- One sheet of a servo motor's rotor core. The core is 76 long and carries magnets in two rows of 38.
- Datum: the shaft's axis.
- Shaft seat: 45.08 across, shrink fitted.
- Magnets: ten a row, bonded on a cylinder 105 across. Each spans 33°, and they are spaced at 36°. The second row is turned 3° from the first.
- The magnets need to be located round the core while their adhesive cures.
- The field in the core is steady as the rotor turns.
- Peak torque of the whole core 71.6 N m; 3000 rpm.
- 10,000 cores a year.

A steady field makes hardly any loss, so electrical steel would gain nothing here. Plain DC01, 1 mm thick, gives exactly 38 sheets a row, and a progressive die makes it.

Between the magnets 3° remain, or 2.75 mm at the core's surface. A nib 2.6 wide and 0.8 high stands in each gap and places the magnets without a fixture.

The rows must differ by 3°, but I don't want two dies. Five 6 mm holes take the stacking pins, and the nibs sit 1.5° off the symmetrical position to them. Turned over on the same pins, the sheet puts its nibs 1.5° off the other way, which gives the 3° between rows.

The holes lie at a radius of 34, which leaves 15.5 mm of solid iron outside them for the flux. The 45 mm bore is 0.08 under the shaft's seat for the shrink fit.

CAD program (build123d, mm):

```python
"""Rotor lamination. Nibs seat the magnets. They stand half the skew off the stacking holes, so the second pack, turned over on the same pins, gives the whole skew."""

from build123d import *

CORE_D, CORE_BORE, ROTOR_SHEET = 105, 45, 1
POLES = 10
SKEW = 3
NIB_W, NIB_H = 2.6, 0.8  # between the magnets
STACKING_R, STACKING_D, STACKING_HOLES = 34, 6, 5

with BuildPart() as part:
    with BuildSketch():
        Circle(CORE_D / 2)
        with PolarLocations(CORE_D / 2, POLES, 180 / POLES - SKEW / 2):
            RectangleRounded(2 * NIB_H, NIB_W, 0.4)
        Circle(CORE_BORE / 2, mode=Mode.SUBTRACT)
        with PolarLocations(STACKING_R, STACKING_HOLES):
            Circle(STACKING_D / 2, mode=Mode.SUBTRACT)
    extrude(amount=ROTOR_SHEET)

result = part.part
```
